In a toy's controller, AAA cells lie in a moulded room closed by a door. Design the sprung contact that joins a cell's end to a 1 mm supply wire. It carries 0.35 A; four per set, 600,000 a year.

Datum: the end wall, and the room's roof. The contact goes in from the door side, into a pocket 9.1 mm wide. Ribs leave a 0.25 mm gap along the wall for its edges. The cell's axis is 5.5 mm below the roof; the door's inner face is at 10.9 mm.

The room is 49.5 mm long, and the contact at its far end springs equally. Cells measure 43.3 to 44.5 mm. At some places two shoulders, 4.1 mm apart, stand 2.45 to 3.65 mm from the wall and admit only the cell's nub.

The roof is 1.4 mm thick, with a slot 2.6 × 1 mm over the pocket. The wire is soldered above it, within 3.6 mm.

Spring, fastening and solder lug come out of one strip, 0.2 mm thick, stamped and folded. I choose 301 stainless for its spring and plate it with nickel for contact and solder.

The plate is 9 mm wide and slides under the ribs. A barb of 0.25 mm on each edge bites into the plastic and holds it.

A leaf folds back from the lower edge and rises to 3.4 mm from the wall. Two contacts leave 42.7 mm, so the longest cell, if centred, presses each in by 0.9 mm and the shortest still by 0.3 mm. The leaf is 3.6 mm wide, so it passes between the shoulders and meets the nub. But a nub may be only 0.8 mm high. The longest cell then stops on the shoulders with its nub 2.85 mm from the wall, and its flat end comes to 2.15 mm from the other wall. That asks 1.25 mm of the leaf there, and as drawn it has only 1.1 mm: its bend stands 2.27 mm from the wall, so this cell squeezes the bend itself and may bend it for good. The part misses that need. In both contacts the bend must lose its 0.3 mm flat, and its second angle must go from 77° to 73°. The bend then stands 1.96 mm from the wall, and the leaf still rises to 3.4 mm.

I estimate 2.8 N at 0.9 mm as drawn. The lower bend makes the leaf about a tenth stiffer: 3.1 N at 0.9 mm and 4.3 N at 1.25 mm. All three are to be tested. On an arm of 5.5 mm and a section of 0.024 mm³ the 4.3 N make about 990 MPa, which needs spring-hard strip.

A 2.4 mm tail passes through the roof and ends 3 mm above it, with a 1 mm hole for the wire.

CAD program (CadQuery, mm):

```python
"""Cell contact. Its back lies on the end wall at z = 0; y runs from the plate's lower edge to the room's roof at 9.6."""

import math

import cadquery as cq

CONTACT_T = 0.2
CONTACT_W = 9
CONTACT_H = 9.6
CONTACT_R = 0.8
CONTACT_BARB = 0.25
LEAF_W, LEAF = 3.6, ((90, 0.3), (77, 4.8), (45, 1))
LUG_TAIL_W, LUG_TAIL_L = 2.4, 4.4


def both_sides(half):
    """The whole outline from its right half."""
    return half + [(-x, y) for x, y in reversed(half) if x]


def contact_edge(width):
    """The right edge of a contact's plate, with the barb that bites into its rib."""
    return [(width / 2, 0), (width / 2, 3), (width / 2 + CONTACT_BARB, 3), (width / 2, 4.5), (width / 2, CONTACT_H - 0.6), (width / 2 - 0.3, CONTACT_H)]


def around(centre, radius, angle):
    """The point at a radius and an angle from a bend's centre."""
    a = math.radians(angle)
    return (centre[0] + radius * math.cos(a), centre[1] + radius * math.sin(a))


def leaf():
    """A leaf folded back from the plate's lower edge."""
    inner, outer = CONTACT_R, CONTACT_R + CONTACT_T
    centre, start = (0, outer), 270
    bends = []
    for angle, flat in LEAF:
        end = start - angle
        bends.append((centre, start, end))
        centre, start = around(centre, flat, end - 90), end

    side = cq.Workplane("YZ").moveTo(1, 0)
    for c, a, b in bends:
        side = side.lineTo(*around(c, outer, a)).threePointArc(around(c, outer, (a + b) / 2), around(c, outer, b))
    side = side.lineTo(*around(centre, outer, start)).lineTo(*around(centre, inner, start))
    for c, a, b in reversed(bends):
        side = side.lineTo(*around(c, inner, b)).threePointArc(around(c, inner, (a + b) / 2), around(c, inner, a))
    return side.lineTo(1, CONTACT_T).close().extrude(LEAF_W / 2, both=True)


plate = cq.Workplane("XY").polyline(both_sides(contact_edge(CONTACT_W))).close().extrude(CONTACT_T)

lug = (
    cq.Workplane("XY")
    .center(0, CONTACT_H + LUG_TAIL_L / 2 - 0.5)
    .rect(LUG_TAIL_W, LUG_TAIL_L + 1)
    .extrude(CONTACT_T)
    .edges("|Z")
    .fillet(0.5)
)
lug_hole = cq.Workplane("XY").center(0, CONTACT_H + LUG_TAIL_L - 1.2).circle(1 / 2).extrude(CONTACT_T)

result = plate.union(lug).cut(lug_hole).union(leaf())
```
